A slatted outdoor seat frame, 28 mm thick, needs its rear cross member. The member fits between two chair legs whose inner faces are 368 mm apart, with 2 mm free on each side. Taking the middle of its front edge as datum, it receives two side rails, 45 mm wide and centred 159.5 mm to either side, and five slats, 42 × 12 mm, at 55 mm pitch, their centres 3 mm above mid-thickness.

A steel hinge bracket lies on top at each end, fixed here by two 4 × 25 mm screws, 32 and 48 mm behind the front edge and 15 and 27 mm in from the end. The worst load is a 160 kg sitter far back, 1,570 N at mid-length. 2,000 a year.

Side rails and slats enter from one edge, so the rail is a beech board, profiled and then mortised along that edge. It is 364 mm long and 60 mm wide. With 1,570 N in the middle and the side rails 319 mm apart, bending is 125 N m, about 17 MPa with the slat housings taken off.

The side rails' mortises are 10.2 mm thick, 32.2 wide and 19 deep, with round ends as a cutter leaves them; nearly 9 mm of wood remains above and below. The slat housings are 17.5 mm deep.

The bracket's 2.8 mm pilot holes are 23 mm deep and lie behind the mortises, so the screws hold in solid wood. All the top edges are rounded 3 mm; the lower ones are eased 2 mm, except along the joint.

CAD program (OpenSCAD, mm):

```openscad
// Seat rear rail.

$fn = 96;

LEFT = 1;
RIGHT = -1;
SIDES = [LEFT, RIGHT];
BOARD = 28;  // planed thickness of the seat frame
// radii of edges and corners
EASE = 2;
ROUND = 3;
CORNER = 4;
FIT = 0.2;  // glue room in a mortise
TENON_T = 10;
TENON_W = 32;
TENON_L = 18;
MORTISE_DEPTH = TENON_L + 1;
HOUSING = 17.5;
PILOT = 2.8;
BRACKET_PILOT_DEPTH = 23;
SEAT_TAIL = 50;
SEAT_REAR_W = 364;
SEAT_OPENING = 274;
REAR_RAIL_W = 60;
OPENING_START = REAR_RAIL_W - SEAT_TAIL;
SIDE_RAIL_REAR = (SEAT_REAR_W - SEAT_OPENING) / 2;
SLAT_T = 12;
SEAT_SLAT_W = 42;
SEAT_SLAT_PITCH = 55;
SEAT_SLATS = 5;
SEAT_SLAT_RISE = 3;
SEAT_SLAT_YS = [for (i = [0 : SEAT_SLATS - 1]) (i - (SEAT_SLATS - 1) / 2) * SEAT_SLAT_PITCH];
NARROW_TENON_Y = (SEAT_OPENING + SIDE_RAIL_REAR) / 2;
BRACKET_HOLES = [[22, 15], [38, 27]];  // behind the bracket's pivot, which lies OPENING_START behind the front edge; in from the rail's end
eps = 0.01;

// Points of a quarter circle, counterclockwise from the angle start.
function quarter(centre, r, start) =
    let (steps = $fn / 4)
    [for (i = [0 : steps]) let (a = start + 90 * i / steps) centre + r * [cos(a), sin(a)]];

module seat_housings() {
    for (y = SEAT_SLAT_YS)
        translate([-eps, y, SEAT_SLAT_RISE])
            rotate([90, 0, 90])
                linear_extrude(HOUSING + eps)
                    offset(r = ROUND + FIT / 2)
                        offset(delta = -(ROUND + FIT / 2))
                            square([SEAT_SLAT_W + FIT, SLAT_T + FIT], center = true);
}

module seat_mortises(y) {
    for (side = SIDES)
        translate([-eps, side * y, 0])
            rotate([90, 0, 90])
                linear_extrude(MORTISE_DEPTH + eps)
                    hull()
                        for (end = [-1, 1])
                            translate([end * (TENON_W - TENON_T) / 2, 0])
                                circle(d = TENON_T + FIT);
}

module rear_rail_pilots() {
    for (side = SIDES, hole = BRACKET_HOLES)
        translate([
            OPENING_START + hole[0],
            side * (SEAT_REAR_W / 2 - hole[1]),
            BOARD / 2 - BRACKET_PILOT_DEPTH
        ])
            cylinder(d = PILOT, h = BRACKET_PILOT_DEPTH + eps);
}

// A round post with the rail's corner radius and its eased rims.
module corner_post() {
    rotate_extrude()
        polygon(concat(
            [[0, -BOARD / 2]],
            quarter([CORNER - EASE, -BOARD / 2 + EASE], EASE, -90),
            quarter([CORNER - ROUND, BOARD / 2 - ROUND], ROUND, 0),
            [[0, BOARD / 2]]
        ));
}

// The jointed edge at x = 0, rounded along the top only.
module jointed_edge() {
    rotate([90, 0, 0])
        linear_extrude(SEAT_REAR_W + 2, center = true)
            polygon(concat(
                [[0, -BOARD / 2 - 1], [REAR_RAIL_W + 1, -BOARD / 2 - 1], [REAR_RAIL_W + 1, BOARD / 2]],
                quarter([ROUND, BOARD / 2 - ROUND], ROUND, 90)
            ));
}

module blank() {
    intersection() {
        hull()
            for (x = [-CORNER, REAR_RAIL_W - CORNER], side = SIDES)
                translate([x, side * (SEAT_REAR_W / 2 - CORNER), 0])
                    corner_post();
        jointed_edge();
    }
}

// A seat rail with its jointed edge at x = 0.
module rail() {
    difference() {
        blank();
        seat_housings();
        seat_mortises(NARROW_TENON_Y);
    }
}

difference() {
    rail();
    rear_rail_pilots();
}
```
